This is the front armour of a standing figure's left thigh: a cover, indoors, 30 a year.

Datum: a point on the axis of the leg's 40 mm tube, which leans 11.6° inward and 3.7° forward going up. A back half closes on it with four 2.9 mm tapping screws, 25 mm either side of the axis, at the datum and 145 mm below; they reach 10 mm ahead of the axis.

Seen from the front (outward, up), the hip armour's lower edge runs through (-23, 134), (12, 95) and (92, 57); its outside there is about 72 mm from the axis. A thin groin panel is to be glued behind the inner top edge; its own lower edge runs through (-89, 41), (-50, 80) and (-23, 120). The knee block rises into the thigh to 170 mm below the datum, 44 mm ahead of the axis. Its kneecap stands 50 mm ahead, up to 196 mm below, and must show.

The outline is all curves and the number is small, so it's printed in PA12, 3 mm thick, and painted.

Two ribs bored to 40 mm grip the tube at the screws' heights. The edge stops 1.5 mm ahead of the tube's axis, so that a gap stays between the halves and the screws clamp the tube. The ribs hold 2.3 mm pilot holes.

The top edge rises to a peak 27 mm inward and 131 mm up. On the outside it follows the hip armour about 6 mm away. On the inside it laps the groin panel by about 9 mm, which is the glue joint.

At the bottom, the shell's inside would be about 49 mm ahead of the axis, where the kneecap needs 50. So the lower edge climbs from about 237 mm below the datum at the sides to 190 at the front, and the kneecap shows under that arch. Seam lines and a sunk side band are 1.2 mm deep.

The part in CadQuery (millimetres):

```python
"""Thigh front left. The origin is on the floor, below the middle between the hips; x points outward, y to the back and z up. The brief's datum is at (120.4, 10.2, 832)."""

import math
import cadquery as cq

WALL = 3
SEAM = 1.5
GROOVE_W, GROOVE_DEPTH = 2, 1.2  # seam lines in the armour
PILOT = 2.3  # for 2.9 tapping screws in nylon
PELVIS_TILT = 5
FLOOR_T = 15
FOOT_AT = (286, 62)
LEG_DROP = 28  # the leg that is set out carries its knee lower
HIP_X = 88
PELVIS_Z = 1000
COLUMN_D = 40
FLANGE_T = 10
THIGH_LOW, DISC_Z, HIP_TOP = 618, 985, 1122
LEG_CLAMPS = (715, 860)
CLAMP_X, CLAMP_T = 25, 8
THIGH = [
    (THIGH_LOW - 4, 53, 46, 52, 50, 2.4, 2.4),
    (670, 54, 48, 58, 53, 2.3, 2.4),
    (730, 62, 52, 68, 59, 2.2, 2.3),
    (800, 74, 60, 80, 69, 2.2, 2.2),
    (860, 81, 66, 88, 78, 2.2, 2.2),
    (920, 81, 69, 92, 88, 2.3, 2.2),
    (980, 76, 70, 88, 93, 2.4, 2.2),
    (1040, 63, 68, 80, 85, 2.5, 2.4),
    (1095, 47, 66, 68, 69, 2.6, 2.5),
    (HIP_TOP + 4, 36, 64, 60, 60, 2.6, 2.5),
]
THIGH_SEAM, THIGH_SEAM_Z = [(-60, 135), (-66, 80), (-59, 15), (-36, -45), (4, -74)], 800  # on the inner side
KNEE_SEAM = [(-24, -58), (-27, -105), (-36, -160)]  # branches off it
CHANNEL_W = 9  # the sunk band down the outer side of the leg
THIGH_TOP = [(-30, -112), (36, -100), (68, -62), (95, -14)]  # its inner edge, from the front
Y, Z = cq.Vector(0, 1, 0), cq.Vector(0, 0, 1)


def eased(rows, count):
    """Rows at even steps, on curves that pass through the given ones and never overshoot them."""
    steps = [math.hypot(b[0] - a[0], max(abs(v - u) for u, v in zip(a[1:], b[1:]))) for a, b in zip(rows, rows[1:])]
    rates = [[(v - u) / h for u, v in zip(a, b)] for a, b, h in zip(rows, rows[1:], steps)]
    slopes = [
        rates[0],
        *([2 * p * q / (p + q) if p * q > 0 else 0 for p, q in zip(a, b)] for a, b in zip(rates, rates[1:])),
        rates[-1],
    ]
    out = []
    for i in range(count):
        s, k = i * sum(steps) / (count - 1), 0
        while k < len(steps) - 1 and s > steps[k]:
            s, k = s - steps[k], k + 1
        t, h = s / steps[k], steps[k]
        out.append([
            (1 + 2 * t) * (1 - t) ** 2 * a + t * (1 - t) ** 2 * h * p + t * t * (3 - 2 * t) * b + t * t * (t - 1) * h * q
            for a, b, p, q in zip(rows[k], rows[k + 1], slopes[k], slopes[k + 1])
        ])
    return out


def ring(z, x0, x1, y0, y1, front, back):
    """Points round a section; fullness 2 is an ellipse, 4 nearly square."""
    points = []
    for k in range(24):
        angle = math.radians(52.5 + 15 * k)
        c, s = math.cos(angle), math.sin(angle)
        n = front if s < 0 else back
        r = (abs(c) ** n + abs(s) ** n) ** (-1 / n)
        points.append(cq.Vector((x0 + x1 + (x1 - x0) * r * c) / 2, (y0 + y1 + (y1 - y0) * r * s) / 2, z))
    return points


def inset(rings, wall, past=1):
    """The same rings a wall further in; the first and the last run on past the ends."""
    out = []
    last = len(rings) - 1
    for k, points in enumerate(rings):
        below, above = rings[max(k - 1, 0)], rings[min(k + 1, last)]
        up = sum((b - a for a, b in zip(below, above)), cq.Vector()).normalized()
        shift = up * (-past if k == 0 else past if k == last else 0)
        new = []
        for i, p in enumerate(points):
            along = points[(i + 1) % len(points)] - points[i - 1]
            flat = along.cross(Z).normalized()
            normal = along.cross(above[i] - below[i]).normalized()
            new.append(p - flat * (wall / max(abs(flat.dot(normal)), 0.4)) + shift)
        out.append(new)
    return out


def section(points):
    """A closed outline of three splines."""
    n, edges = len(points), []
    meets = (0, n // 3, 2 * n // 3, n)
    for first, last in zip(meets, meets[1:]):
        run = [points[k % n] for k in range(first, last + 1)]
        ends = [
            ((points[(k + 1) % n] - points[k - 1]) * 8 - (points[(k + 2) % n] - points[k - 2])) * (1 / 12)
            for k in (first % n, last % n)
        ]
        edges.append(cq.Edge.makeSpline(run, tangents=ends, parameters=[float(k) for k in range(len(run))], scale=False))
    return cq.Wire.assembleEdges(edges)


COLUMN_LOW, COLUMN_HIGH = FLOOR_T + FLANGE_T, PELVIS_Z - FLANGE_T
FOOT, HIP = cq.Vector(*FOOT_AT, COLUMN_LOW), cq.Vector(HIP_X, 0, COLUMN_HIGH)


def column_at(z):
    return FOOT + (HIP - FOOT) * ((z - COLUMN_LOW) / (COLUMN_HIGH - COLUMN_LOW))


def column_frame(z):
    """On the column's axis, z up along it and y to the back."""
    axis = (HIP - FOOT).normalized()
    return cq.Plane(column_at(z).toTuple(), Y.cross(axis).toTuple(), axis.toTuple())


def leg_skin(wall=0):
    rings = []
    for z, outer, inner, front, back, *full in eased(THIGH, 12):
        z -= LEG_DROP
        c = column_at(z)
        outer -= 11 * math.exp(-(((z - 950) / 110) ** 2))  # the hip stands upright over the leaning leg
        rings.append(ring(z, c.x - inner, c.x + outer, c.y - front, c.y + back, *full))
    if wall:
        rings = inset(rings, wall)
    return cq.Workplane(obj=cq.Solid.makeLoft([section(r) for r in rings]))


def groove(points, low, high):
    """A seam line along a curve seen from the side (y, z), from low to high in x."""
    line = cq.Edge.makeSpline([cq.Vector(*p) for p in points])
    left, right = [], []
    for k in range(41):
        p, across = line.positionAt(k / 40), line.tangentAt(k / 40).cross(Z) * (GROOVE_W / 2)
        left.append((p.x - across.x, p.y - across.y))
        right.append((p.x + across.x, p.y + across.y))
    right = right[::-1]
    c = column_at(THIGH_SEAM_Z - LEG_DROP)
    return (
        cq.Workplane("YZ", origin=(c.x + low, c.y, c.z))
        .moveTo(*left[0])
        .spline(left[1:], includeCurrent=True)
        .lineTo(*right[0])
        .spline(right[1:], includeCurrent=True)
        .close()
        .extrude(high - low)
    )


frame = column_frame(500)
clamp_frames = [column_frame(z - LEG_DROP) for z in LEG_CLAMPS]
groove_floor = leg_skin(GROOVE_DEPTH)

# The room inside, with ribs that grip the column
room = leg_skin(WALL)
for f in clamp_frames:
    room = (
        room.cut(cq.Workplane(f).center(0, -7).box(240, 14, CLAMP_T))
        .cut(cq.Workplane(f).box(16, 240, CLAMP_T / 2))
        .cut(cq.Workplane(f).cylinder(CLAMP_T - 1, COLUMN_D / 2 + 4))
    )

# The front half of the shell
thigh = (
    leg_skin()
    .cut(room)
    .cut(cq.Workplane(frame).center(0, 150 - SEAM).box(600, 300, 1500))
    .cut(cq.Workplane(frame).circle(COLUMN_D / 2).extrude(600, both=True))
)
band = cq.Workplane(frame).center(75, 0).box(150, CHANNEL_W, 1200)
thigh = thigh.cut(band.cut(groove_floor))

# Two screws beside the column draw each pair of ribs together
for f in clamp_frames:
    thigh = thigh.cut(
        cq.Workplane(f)
        .transformed(rotate=(90, 0, 0), offset=(0, 6, 0))
        .pushPoints([(-CLAMP_X, 0), (CLAMP_X, 0)])
        .circle(PILOT / 2)
        .extrude(19)
    )

hip_cut = (
    cq.Workplane("XZ")
    .polyline([*THIGH_TOP, (135, -52), (220, -84), (220, 200), (-30, 200)])
    .close()
    .extrude(150, both=True)
    .rotate((0, 0, 0), (0, 1, 0), PELVIS_TILT)
    .translate((0, 0, DISC_Z))
)
knee_cut = (
    cq.Workplane("YZ", origin=column_at(THIGH_LOW - LEG_DROP).toTuple())
    .polyline([(-80, 58), (-48, 50), (-8, 6), (20, 0), (70, 20), (70, -30), (-80, -30)])
    .close()
    .extrude(90, both=True)
)
thigh = thigh.cut(hip_cut).cut(knee_cut)

for seam in (THIGH_SEAM, KNEE_SEAM):
    thigh = thigh.cut(groove(seam, -130, 20).cut(groove_floor))

result = thigh
```
